- Closes the air cylinder of a glue valve, backs up its return spring, and carries the screw that limits the needle's lift.
- Datum: the cylinder's top face and axis, in mm.
- Cylinder: bore 20 in a body 30 square, with four M3 threads on a square of 22. A plate covers one side of body and cap.
- Piston top at −10, rising to −8. The needle's end is at −6, rising to −4.
- Spring: 12 outside, 9.2 inside; its upper end sits at +12. It pushes 42 N shut, 53 N open.
- Stroke screw: M8 × 0.75, on the axis, with a lock nut 13 across flats and 4 high. Its knob begins at +37.
- Air at up to 6 bar acts on 307 mm² of piston, so the cap must hold 0.6 × 307 = 184 N.
- Air that leaks past the piston must not build up above it.
- Quantity: 12 a year.

Spring and stroke screw both act on the needle's axis, so the cap has to be centred. A spigot 19.9 across and 3 deep enters the 20 mm cylinder and does this without pins.

The spring stands in a pocket of 12.5 that ends at +12. Above it are 10 mm of M8 × 0.75 thread, over 13 turns. The stroke screw passes down inside the spring to meet the needle.

The neck is 16 across, so the lock nut, 15 over its corners, has a full seat. It leaves a wall of 1.75 round the pocket: 184 N on 78 mm² is 2.4 MPa, which aluminium carries easily. The flange is 5 thick, with four 3.4 holes.

A 2 mm hole vents the pocket through the flange. Without it, leaking air would add to the spring and keep the valve from opening. It leaves by a side that the plate does not cover.

The round shapes are turned from 6061 and the square flange is milled; the cap is then anodised.

CAD program (CadQuery, mm):

```python
"""Valve cap. z counts from the underside of the valve's fluid body: the cylinder's top face, the brief's datum, is z = 73 (AIR_TOP)."""

import cadquery as cq

VALVE_W = 30
FLUID_H, AIR_H = 33, 40
CAP_FLANGE, CAP_H, CAP_NECK = 5, 22, 16
AIR_TOP = FLUID_H + AIR_H
VENT_D = 2
CYLINDER_D = 20
PISTON_Z = 55
PISTON_H = 8
SPRING_L = 22
SPRING_POCKET = 12.5
SPRING_TOP = PISTON_Z + PISTON_H + SPRING_L
CAP_SCREWS = 22
STROKE_PITCH = 0.75
STROKE_THREAD = (8, STROKE_PITCH)
CLEAR = {3: 3.4, 4: 4.5, 5: 5.5, 6: 6.6, 8: 9}

top = cq.Workplane("XY", origin=(0, 0, AIR_TOP))
spring_top = cq.Workplane("XY", origin=(0, 0, SPRING_TOP))

cap = (
    top.box(VALVE_W, VALVE_W, CAP_FLANGE, centered=(True, True, False))
    .edges("|Z")
    .fillet(2)
    .faces(">Z")
    .workplane(origin=(0, 0, 0))
    .rarray(CAP_SCREWS, CAP_SCREWS, 2, 2)
    .hole(CLEAR[3])
)
cap = cap.union(top.circle((CYLINDER_D - 0.1) / 2).extrude(-3))
cap = cap.union(top.circle(CAP_NECK / 2).extrude(CAP_H))
cap = cap.cut(spring_top.circle(SPRING_POCKET / 2).extrude(-SPRING_L))
cap = cap.cut(spring_top.circle(STROKE_THREAD[0] / 2).extrude(CAP_H))

# vents the spring's room
vent = (
    cq.Workplane("XZ", origin=(0, 0, AIR_TOP + CAP_FLANGE / 2))
    .circle(VENT_D / 2)
    .extrude(-VALVE_W / 2)
)
cap = cap.cut(vent)

result = cap
```
